The last gear of an underwater servo turns the output shaft with 3.9 N m, and must also stop it just beyond 135° each way. In mm behind the housing's front face, it sits from 16.4 to 22.4 on a hexagon 10.12 across flats with its corners turned to 11.5, against a shoulder at its rear and 0.1 behind a spacer 12 across, and meshes with a hardened 12-tooth pinion of module 0.5, shifted +0.4, whose axis lies 15 away; its pocket is 25.4 across with a floor at 16, in which an arc slot 3.2 wide, on a 7.7 radius with its floor at 14.5, runs 140° each way from the top. It works in grease, in a dry case, and 400 are needed a year.

A centre distance of 15 at module 0.5 makes 60 teeth in all, so this wheel has 48, shifted −0.4 to match the pinion. Its 24.6 diameter clears the pocket.

At stall the teeth carry 3.9 / 0.012 = 325 N over 6 mm of face. I take 16MnCr5, turned, broached and hobbed, then case-hardened.

The bore is a hexagon 10.2 across flats with 0.5 corner radii. Retaining compound fills the 0.08 of play, so that it adds no backlash.

The stop is a peg in one piece with the wheel, milled from a turned boss: 2.8 across, on the slot's 7.7 radius and 1.7 high, which stays 0.2 off the slot's floor. At stall it takes 3.9 / 0.0077 = 506 N. About 1.05 from the wheel's face, that bends it to some 250 MPa, and a 0.5 fillet eases its root. The fillet's foot reaches in to 5.8 from the axis, under the spacer's rim, and stands 0.04 high there, so a forward pull on the shaft would press a square-edged spacer on it at one side before the 0.1 of float is used up. I therefore ask the spacer's designer for a 0.2 chamfer on the rims of both ends. Its faces are then 11.6 across and end at 5.8, where the foot runs out; even 0.1 off centre they would meet only 0.01 of it. The peg so keeps its whole fillet.

The part in CadQuery (millimetres):

```python
"""Output wheel. z = 0 is its front face, 16.4 behind the housing's; z points to the rear, and y up at mid-travel."""

import math
import cadquery as cq

HEXAGON = 10.2
BROACH_R = 0.5
STAGES = {1: (0.3, 12, 59, 0.4), 2: (0.3, 14, 58, 0.5), 3: (0.4, 11, 43, 0.4), 4: (0.5, 12, 48, 0.4)}
PRESSURE_ANGLE, BACKLASH = 20, 0.02
WHEELS = {1: (31.7, 2), 2: (26.4, 2), 3: (22.9, 3), 4: (16.4, 6)}  # depth of the front face behind the housing's, face width
PEG_D = 2.8
PEG_R = 7.7
PEG_H = 1.7
PEG_ROOT_R = 0.5  # its foot lies under the spacer's rim, which needs a 0.2 chamfer


def tip_radius(module, teeth, shift):
    return module * (teeth / 2 + 1 + shift)


def gear_of(stage, wheel):
    """Module, teeth and shift."""
    module, pinion_teeth, wheel_teeth, shift = STAGES[stage]
    return (module, wheel_teeth, -shift) if wheel else (module, pinion_teeth, shift)


def spur_outline(module, teeth, shift):
    """Involute teeth, the first on +x."""
    alpha = math.radians(PRESSURE_ANGLE)
    base, tip = module * teeth / 2 * math.cos(alpha), tip_radius(module, teeth, shift)
    root = tip - 2.25 * module
    half = (math.pi / 2 + 2 * shift * math.tan(alpha) - BACKLASH / module) / teeth + math.tan(alpha) - alpha
    start = max(base, root)
    flank = [(r, half - math.tan(math.acos(base / r)) + math.acos(base / r)) for r in (start, start + 0.4 * (tip - start), tip)]
    polar = lambda r, a: (r * math.cos(a), r * math.sin(a))
    step, foot = 2 * math.pi / teeth, flank[0][1]
    outline = cq.Workplane("XY").moveTo(*polar(root, -foot))
    for k in range(teeth):
        middle = k * step
        rising = [polar(r, middle - a) for r, a in flank]
        falling = [polar(r, middle + a) for r, a in reversed(flank)]
        if root < base:
            outline = outline.lineTo(*rising[0])
        outline = outline.threePointArc(*rising[1:]).lineTo(*falling[0]).threePointArc(*falling[1:])
        if root < base:
            outline = outline.lineTo(*polar(root, middle + foot))
        if k < teeth - 1:
            outline = outline.lineTo(*polar(root, middle + step - foot))
    return outline.close()


bore = (
    cq.Workplane("XY")
    .polygon(6, HEXAGON / math.cos(math.pi / 6))
    .extrude(WHEELS[4][1])
    .edges("|Z")
    .fillet(BROACH_R)
)
peg = cq.Workplane("XY").center(0, PEG_R).circle(PEG_D / 2).extrude(-PEG_H)

result = (
    spur_outline(*gear_of(4, wheel=True))
    .extrude(WHEELS[4][1])
    .cut(bore)
    .union(peg)
    .edges(cq.selectors.NearestToPointSelector((0, PEG_R, 0)))
    .fillet(PEG_ROOT_R)
)
```
